- Carries a robot's circuit boards and camera stand above its drive motors; 100 a year.
- Datum, mm: x from the centre line, y back from the wheel axle, z above the floor plate.
- Motors below reach z 47; their brackets stand from x ±122. The mounting surface is wanted at z 58.7.
- Floor plate: M3 nuts at (±90, −137), (±90, 75).
- Boards, M3, with 6.5 mm of air beneath. Motor board: (±30, −28), (±30, 28), (±30, 52). Controller: (±71, −118), (±71, −64), (30, −64), (−12, −118). Radio: (78 and 108, −23 and 29).
- Loudspeaker, M3: (−109, −13), (−77, 19).
- Camera stand, M3 screws from above: (±64, −33), (±64, 37). Camera and stand weigh 0.5 kg.
- Each motor's lead comes up at (±44.5, 0) with an 11 mm plug.

A table on four legs spans the motors and leaves the sides open for leads. Plate, legs and feet are one laser-cut sheet of 1.5 mm 5052-H32. The legs, 28 mm wide, fold down from the front and rear edges, and the feet turn outward, where a screwdriver reaches them from above.

The plate is 230 × 196 mm. It ends 7 mm inside the motor brackets, and its underside is 10 mm above the motors. Stiffness matters more than strength, because a shaking plate shakes the picture. The camera's 5 N in the middle of the 196 mm span bends it by about 0.2 mm.

Everything on top is screwed from above with no access below, so the plate has 4.2 mm holes for pressed-in standoffs and nuts. Two 14 mm holes take rubber grommets with an 11 mm bore, which pass the motor plugs. The plate is too large to tumble; its edges are brushed by hand, and it is anodised.

CAD program (FreeCAD, mm):

```python
"""Electronics deck, drawn in the robot's frame: +x is the robot's left, the wheel axle lies at y = -43 and the floor plate's top at z = 63.3."""

import FreeCAD as App
import Part
from FreeCAD import Vector

SIDES = (-1, 1)
SKIN = 1.2
SHEET = 1.5
FLOOR_T = 2.5
CLEAR = {2: 2.4, 2.5: 2.9, 3: 3.4, 4: 4.5}  # clearance holes
CLINCH_HOLE = {3: 4.2, 4: 5.4}
HEM_Z = 62
TAB_Z = HEM_Z - 2 * SKIN
FLOOR_Z = TAB_Z + SKIN + FLOOR_T
AXLE_Y = -43
TRAY_X, TRAY_Y, TRAY_Z, TRAY_LEG_X = 115, (-172, 24), 122, 90  # electronics deck
SHELF_X = 56
SHELF_SCREWS_Y = (-76, -6)
GROMMET_X = 44.5
GROMMET_HOLE = 14
BOARD_EDGE = 4
BRIDGE_Y, BRIDGE_HALF = -12, 32  # on the driver board; the brake lies behind the bridges
DRIVER_AT, DRIVER_BOARD = (0, AXLE_Y - BRIDGE_Y), (68, 2 * (BRIDGE_HALF - BRIDGE_Y))
CONTROL_AT, CONTROL_BOARD = (0, -134), (150, 62)
RADIO_AT, RADIO_BOARD = (93, -40), (38, 60)
SPEAKER_AT, SPEAKER_FRAME = (-93, -40), (40, 40)


def pair(place, apart):
    return [place + Vector(s * apart / 2, 0, 0) for s in SIDES]


def four(place, x, y):
    return [place + Vector(i * x / 2, j * y / 2, 0) for i in SIDES for j in SIDES]


def twins(z, *spots):
    return [Vector(s * x, y, z) for x, y in spots for s in SIDES]


def corners_of(place, size):
    return four(place, size[0] - 2 * BOARD_EDGE, size[1] - 2 * BOARD_EDGE)


TRAY_SEATS = twins(FLOOR_Z + SHEET, (TRAY_LEG_X, TRAY_Y[0] - 8), (TRAY_LEG_X, TRAY_Y[1] + 8))
SHELF_SEATS = twins(TRAY_Z, *((SHELF_X + 8, y) for y in SHELF_SCREWS_Y))
GROMMETS = twins(TRAY_Z, (GROMMET_X, AXLE_Y))
DRIVER, CONTROL, RADIO, SPEAKER = (Vector(x, y, TRAY_Z) for x, y in (DRIVER_AT, CONTROL_AT, RADIO_AT, SPEAKER_AT))
CONTROL_MIDDLE_POSTS = [CONTROL + Vector(x, y, 0) for x, y in ((30, CONTROL_BOARD[1] / 2 - BOARD_EDGE), (-12, BOARD_EDGE - CONTROL_BOARD[1] / 2))]
DRIVER_POSTS = corners_of(DRIVER, DRIVER_BOARD) + pair(DRIVER + Vector(0, BRIDGE_Y + BRIDGE_HALF - BOARD_EDGE, 0), DRIVER_BOARD[0] - 2 * BOARD_EDGE)
TRAY_POSTS = DRIVER_POSTS + corners_of(CONTROL, CONTROL_BOARD) + CONTROL_MIDDLE_POSTS + corners_of(RADIO, RADIO_BOARD)
SPEAKER_SEATS = corners_of(SPEAKER, SPEAKER_FRAME)[::3]


def bend(centre, a, b):
    """The quarter arc from a to b."""
    middle = (a + b) * 0.5 - centre
    middle.normalize()
    return Part.Arc(a, centre + middle * (a - centre).Length, b).toShape()


def leg(seat, end, s, width=28, beyond=6, corner_r=3):
    """A leg bent down from the tray's end, with a foot bent outwards (s is the sign of y) that carries a screw at the seat."""
    x = seat.x - width / 2
    t, r = SHEET, SHEET  # r is the inside radius of the bends
    top, sole = TRAY_Z, FLOOR_Z
    tip = seat.y + s * beyond

    def at(out, z):
        return Vector(x, end + s * out, z)

    upper = at(-r - t, top - r - t)
    lower = at(r, sole + t + r)
    p = [
        at(-r - t, top),
        at(0, top - r - t),
        at(0, sole + t + r),
        at(r, sole + t),
        Vector(x, tip, sole + t),
        Vector(x, tip, sole),
        at(r, sole),
        at(-t, sole + t + r),
        at(-t, top - r - t),
        at(-r - t, top - t),
    ]
    profile = Part.Wire([
        bend(upper, p[0], p[1]),
        Part.makeLine(p[1], p[2]),
        bend(lower, p[2], p[3]),
        Part.makeLine(p[3], p[4]),
        Part.makeLine(p[4], p[5]),
        Part.makeLine(p[5], p[6]),
        bend(lower, p[6], p[7]),
        Part.makeLine(p[7], p[8]),
        bend(upper, p[8], p[9]),
        Part.makeLine(p[9], p[0]),
    ])
    solid = Part.Face(profile).extrude(Vector(width, 0, 0))
    corners = [e for e in solid.Edges if abs(e.CenterOfMass.y - tip) < 0.01 and e.Length < 2 * t]
    return solid.makeFillet(corner_r, corners)


def pierce(shape, seats, d, reach=5):
    return shape.cut([Part.makeCylinder(d / 2, 2 * reach, seat - Vector(0, 0, reach)) for seat in seats])


setback = 2 * SHEET
tray = Part.makeBox(
    2 * TRAY_X,
    TRAY_Y[1] - TRAY_Y[0] - 2 * setback,
    SHEET,
    Vector(-TRAY_X, TRAY_Y[0] + setback, TRAY_Z - SHEET),
)
legs = [leg(seat, TRAY_Y[k // 2], SIDES[k // 2]) for k, seat in enumerate(TRAY_SEATS)]
deck = tray.multiFuse(legs).removeSplitter()
deck = pierce(deck, GROMMETS, GROMMET_HOLE)
deck = pierce(deck, TRAY_SEATS, CLEAR[3])
deck = pierce(deck, SHELF_SEATS + SPEAKER_SEATS, CLINCH_HOLE[3])
deck = pierce(deck, TRAY_POSTS, CLINCH_HOLE[3])

result = deck
Part.show(result)
```
